Design the nut that clamps a crossed roller bearing's inner ring against a shoulder on a gear joint's output shaft. The thread is M48 x 1.5; the ring has a 50 mm bore with 0.5 mm chamfers and is Ø63 outside, where the rollers' gap begins. A fixed part leaves Ø72 free round the nut and Ø66 behind it, and a turning gear cup limits the nut to 8 mm of length. Tightening torque is 150 N m, and up to 3,700 N of thrust can pull on the nut. It must be possible to retighten it from behind inside the housing. 100 a year are needed.

At 150 N m the nut pulls about 150/(0.2 × 0.048) = 15.6 kN, four times the thrust, so the ring stays clamped. Thread lock keeps the nut from working loose, and is renewed whenever the nut is retightened. C45 is enough: the face presses on the ring between Ø51 and Ø61, about 880 mm², with 18 MPa.

The outside is Ø62, just under the ring's own Ø63, so the nut never touches the outer ring. It is 7 mm thick.

There is no room for a hook spanner round the rim inside the housing. Four Ø4 holes, 4 mm deep on Ø55, take a pin spanner from behind. Each pin carries 150/(4 × 0.0275) = 1,360 N, which is 85 MPa on the hole's wall.

The nut is turned, with thread and clamping face cut in one chucking. A face out of square would tilt the thin bearing ring.

The model, in CadQuery:

```python
"""Lock nut."""

import math
import cadquery as cq

EDGE = 0.5
DRILL_POINT = 140
NUT_M = 48
NUT_D = 62
NUT_T = 7
NUT_PINS, NUT_PIN_D, NUT_PIN_PCD, NUT_PIN_DEPTH = 4, 4, 55, 4  # for a pin spanner


def point_length(d, point=DRILL_POINT):
    return d / 2 / math.tan(math.radians(point / 2))


def drilled(d, depth, point=DRILL_POINT):
    """The room of a blind hole from z = 0 up, with the drill's point."""
    return (
        cq.Workplane("XZ")
        .polyline([(0, 0), (d / 2, 0), (d / 2, depth), (0, depth + point_length(d, point))])
        .close()
        .revolve(360, (0, 0, 0), (0, 1, 0))
    )


nut = (
    cq.Workplane("XY")
    .circle(NUT_D / 2)
    .extrude(-NUT_T)
    .edges("%CIRCLE")
    .chamfer(EDGE)
    .faces(">Z")
    .workplane()
    .hole(NUT_M)
)

pin_hole = drilled(NUT_PIN_D, NUT_PIN_DEPTH).val()
pin_holes = (
    cq.Workplane("XY", origin=(0, 0, -NUT_T))
    .polarArray(NUT_PIN_PCD / 2, 0, 360, NUT_PINS)
    .eachpoint(lambda loc: pin_hole.moved(loc), useLocalCoordinates=True)
)

result = nut.cut(pin_holes)
```
